- Job: the floor of a valve's air cylinder, with the sliding stem's seal. Below it is a bellows full of room air.
- Datum: the top of the bonnet that it sits on, z = 0.
- Bonnet: Ø59.9 outside, Ø28 bore.
- Cylinder housing: Ø60 bore; an inner step from Ø55 outward presses down at z = 6.5.
- Stem: Ø13.92, slides 10 mm.
- Guide bush: Ø18.06, pressed in 7 mm from below. Its collar stops at z = −5 and takes up to 410 N from a spring.
- Seals: stock FKM O-rings.
- Load: 8 bar above.
- Air from the bellows, or past a worn stem seal, must escape at the rim on one side, through a passage about 5 mm wide.
- Light weight counts. Baked at 150 °C. 2,500 a year.

The bonnet backs the plate nearly everywhere, so 8 bar hardly bends it and light 6061-T6 will do. It is turned, with fits and grooves in one chucking so that stem and housing share an axis.

The plate is Ø59.9 and 6.5 mm thick. A Ø27.9 boss, 5 mm long, centres it in the bonnet and gives the bush its grip. The outer groove has a Ø56.8 root, which squeezes a 2 mm cord by 20%.

The stem's ring lies in a Ø17.3 recess under a 1.7 mm lip. The bush's end forms the lower wall of that groove, so it is simply bored from below. The 2 mm cord is squeezed 15%, which keeps the drag low.

The vent is one milled slot, 5 mm wide, through the side of the boss and 1 mm into the plate. It starts 11 mm from the axis, which leaves 2 mm of wall round the bush, and passes 1.1 mm below the outer groove.

The model, in CadQuery:

```python
"""Cylinder base. Floor of the air cylinder, with the stem's seal under a lip; the slot through its boss vents the bellows."""

import cadquery as cq

EDGE, BREAK = 0.5, 0.3  # chamfers
PLAY = 0.1
BONNET_BORE = 28
BASE_D, BASE_T, BOSS_L, BASE_BORE, VENT_W, VENT_DEPTH, VENT_R = 60, 6.5, 5, 14.3, 5, 1, 11
BUSH_D = 18
BUSH_L = 7
BASE_GROOVE, STEM_GROOVE = (56.8, 2.1, 2.7), (17.3, BUSH_L - BOSS_L, 2.8)


def half_section(*corners):
    """Sketch to revolve about Z, from (diameter, height) corners."""
    return cq.Workplane("XZ").polyline([(d / 2, z) for d, z in corners]).close()


def groove(outside, root, start, width):
    """Corners of an O-ring groove, from the bottom up."""
    return [(outside, start), (root, start), (root, start + width), (outside, start + width)]


def rims(piece, *corners):
    """The round edges at these (diameter, height) corners."""
    return piece.edges("%CIRCLE").filter(
        lambda e: any(abs(e.radius() - d / 2) + abs(e.Center().z - z) < 0.001 for d, z in corners)
    )


outside, boss, (root, start, width) = BASE_D - PLAY, BONNET_BORE - PLAY, STEM_GROOVE
base = half_section(
    (BUSH_D, -BOSS_L), (boss, -BOSS_L), (boss, 0), (outside, 0), *groove(outside, *BASE_GROOVE),
    (outside, BASE_T), (BASE_BORE, BASE_T), (BASE_BORE, start + width), (root, start + width),
    (root, start), (BUSH_D, start),
).revolve(360, (0, 0, 0), (0, 1, 0))
base = rims(base, (outside, 0), (outside, BASE_T), (boss, -BOSS_L)).chamfer(EDGE)
base = rims(base, (BUSH_D, -BOSS_L), (BASE_BORE, BASE_T)).chamfer(BREAK)

vent = (
    cq.Workplane("XY", origin=(VENT_R + BASE_D / 2, 0, VENT_DEPTH))
    .slot2D(BASE_D, VENT_W)
    .extrude(-VENT_DEPTH - BOSS_L)
)

result = base.cut(vent)
```
